Each leg of a steel worktable needs a closed lower end that carries a levelling foot. The leg is a square steel tube, 30 mm outside with 3 mm corner radii, sawn square at the end.

The foot's M12 stud comes up on the leg's axis. It must be able to screw on into the hollow leg, so that the foot can be adjusted. A standard M12 nut locks it from below.

The machine and its load weigh 130 kg together. On an uneven floor it may rock on two feet, so allow 650 N down through one stud. The feet are readjusted at every new site. Quantity: 800 a year.

Repeated adjustment under load calls for a thread at least as long as a full nut's. A standard M12 nut is 10.8 mm high, so I make the plate 12 mm thick. That gives nearly seven turns of the 1.75 mm pitch, and 650 N is a light load for them.

The outline repeats the tube: 30 mm square with 3 mm corners. The plate then sits flush for welding and nothing sticks out to catch a shoe. The thread goes right through on the centre, so the stud can rise into the leg.

Mild steel welds readily to the tube. The blank is laser cut, then drilled and tapped. Tumbling takes off the sharp edges before welding.

The model, in OpenSCAD:

```openscad
// Leg plate.

$fn = 96;

TUBE = 30;
TUBE_R = 3;
LEG_PLATE_T = 12;
FOOT_STUD = 12;

eps = 0.01;

difference() {
    linear_extrude(LEG_PLATE_T)
        offset(r = TUBE_R)
            square(TUBE - 2 * TUBE_R, center = true);
    translate([0, 0, -eps])
        cylinder(d = FOOT_STUD, h = LEG_PLATE_T + 2 * eps);
}
```
